This plate carries the earthed drive end of a variable vacuum capacitor above its base, and takes 15 A rms from one to the other. All positions are from the shaft's axis. The base's inner floor is 112 mm below, with a 2 mm bend radius inside its upright lip; two M4 through screws join lip and plate 105 mm below the axis, 60 mm apart. A collar flange, 84 mm across, lies on the rear face and is held by three M4 screws on a 72 mm circle, the first 30° from the line down to the base. The capacitor's 51 mm end cap reaches 3.5 mm past the rear face, into the plate, and a 46 mm drive housing stands on it and out through the front. It helps carry a 1.8 kg unit and takes 3 N m about the axis, in dry cabinet air. Keep within 95 mm of width and 60 mm above the axis; 500 are needed a year.

The plate must be stiff, conduct, and hold threads, so I use 5 mm aluminium 5052-H32. It is laser cut from stock sheet and tumbled. Five millimetres gives the M4 flange screws about seven turns of thread at 0.7 mm pitch, so no nuts are needed behind the plate. These three holes are drilled and tapped; the two for the base are 4.5 mm clearance.

The outline is 85 mm wide and stops 110 mm below the axis, 2 mm short of the base's floor, so that its edge clears the inside of the bend. At the top it ends 41.5 mm above the axis, with corners cut at 15 mm.

The window is 63 mm across. It clears the 51 mm cap by 6 mm all round and leaves 2.5 mm of metal beside each tapped hole.

The part in CadQuery (millimetres):

```python
"""Front plate. The origin is on the shaft's axis in the front face; X points down to the base, Z to the flange."""

import cadquery as cq

WIDTH = 85
PLATE_END, PLATE_CORNER = 41.5, 15
FRONT_T = 5
WINDOW_D = 63
BASE_Y = 112
BASE_BEND = 2
JOINT_Y, JOINT_PITCH = 105, 60
JOINT_HOLES = [(JOINT_Y, -JOINT_PITCH / 2), (JOINT_Y, JOINT_PITCH / 2)]
M4 = 4
M4_CLEAR = 4.5
DRIVE_CAP_D = 51
FRONT_FLANGE = (DRIVE_CAP_D, 84, 19.5, 72)
BOLTS, BOLT_START = 3, 30


def plate_outline():
    half = [(-PLATE_END, WIDTH / 2 - PLATE_CORNER), (PLATE_CORNER - PLATE_END, WIDTH / 2), (BASE_Y - BASE_BEND, WIDTH / 2)]
    return [*half, *((x, -y) for x, y in reversed(half))]


def plate(thickness, flange, bolt_hole):
    return (
        cq.Workplane("XY")
        .polyline(plate_outline())
        .close()
        .pushPoints(JOINT_HOLES)
        .circle(M4_CLEAR / 2)
        .polarArray(flange[3] / 2, BOLT_START, 360, BOLTS)
        .circle(bolt_hole / 2)
        .moveTo(0, 0)
        .circle(WINDOW_D / 2)
        .extrude(thickness)
    )


result = plate(FRONT_T, FRONT_FLANGE, M4)
```
